- Holds a filter through which a sealed wafer box breathes in flight, 0.3 l/min.
- Datum: vent axis; depth z from the door's face, increasing toward the wafers.
- Port in the door, entered from the front: bore 17.2 across from z 22.7 to 25.5, then 12.8 across to z 32.
- O-ring 14 x 2 seals in the wider bore.
- Filter membrane 25 across, 0.2 thick, front face z 19.5; its rim, 2.5 wide, may be clamped.
- A cap closes the front: its plug is 25.2 across, and its flange, 29 across, is welded on at z 17.5.
- Room: 34 across, nothing in front of z 4.
- Replaced as a unit, without screws.
- -20 to 60 °C, washed; 60,000 a year.

The membrane needs area and the port is small, so the body is a cup in front with a narrow spigot behind. The cup is 25.4 mm inside, with a flat seat for the membrane's rim and a wall of about 1.8 mm, wide enough to weld the cap to.

The spigot is 14 mm across. In the 17.2 mm bore that leaves 1.6 mm for the 2 mm ring, a squeeze of 20 %. The cup's back stops on the port's front face. Air passes through a 9.6 mm bore.

Two legs, 5.6 mm wide and about 1.2 mm thick at the middle, go through the narrower bore and spread barbs behind it, 0.2 mm clear. Squeezing the legs together frees the unit.

Polycarbonate welds cleanly to a cap of the same plastic. In the mould, side slides form the barbs, and no parting line crosses the spigot, where a ridge would leak past the O-ring.

The part in OpenSCAD (millimetres):

```openscad
// Vent body.

$fn = 96;

PLAY = 0.2;
TRAY_T = 2.5;
DOME_Z = 28;
VENT_Z = DOME_Z + 4;
MEDIA_D = 25;
MEDIA_T = 0.2;
MEDIA_RIM = 2.7;
RING_D = 14;
CORD = 2;
VENT_FLOOR = DOME_Z - TRAY_T;
VENT_SEAT = VENT_FLOOR - 1.4 * CORD;
MEDIA_Z = VENT_SEAT - 3 - MEDIA_T;
CUP_R = MEDIA_D / 2 + PLAY;

// A cup for the membrane, a spigot for the O-ring and two snap legs.
module vent_body() {
    spigot = RING_D / 2;
    seat = MEDIA_Z + MEDIA_T;
    shoulder = VENT_FLOOR - PLAY;
    barb = VENT_Z + PLAY;
    leg = spigot - 0.9;
    bore = spigot - 2.2;
    cup = [
        [bore, seat + 1.2],
        [CUP_R - MEDIA_RIM, seat],
        [CUP_R, seat],
        [CUP_R, MEDIA_Z - 2],
        [CUP_R + 1.8, MEDIA_Z - 2],
        [CUP_R + 1.9, VENT_SEAT],
        [spigot, VENT_SEAT]
    ];
    snap = [
        [spigot, shoulder],
        [leg, shoulder],
        [leg, barb],
        [spigot, barb],
        [spigot, barb + 0.5],
        [leg - 0.3, VENT_Z + 3],
        [bore + 0.2, VENT_Z + 3]
    ];

    difference() {
        rotate_extrude()
            polygon(concat(cup, snap));
        for (a = [0, 180])
            rotate([0, 0, a])
                rotate([90, 0, 90])
                    linear_extrude(2 * CUP_R, center = true)
                        polygon([
                            [-CUP_R, shoulder],
                            [-2.8, shoulder],
                            [-2.5, VENT_Z + 4],
                            [-CUP_R, VENT_Z + 4]
                        ]);
    }
}

vent_body();
```
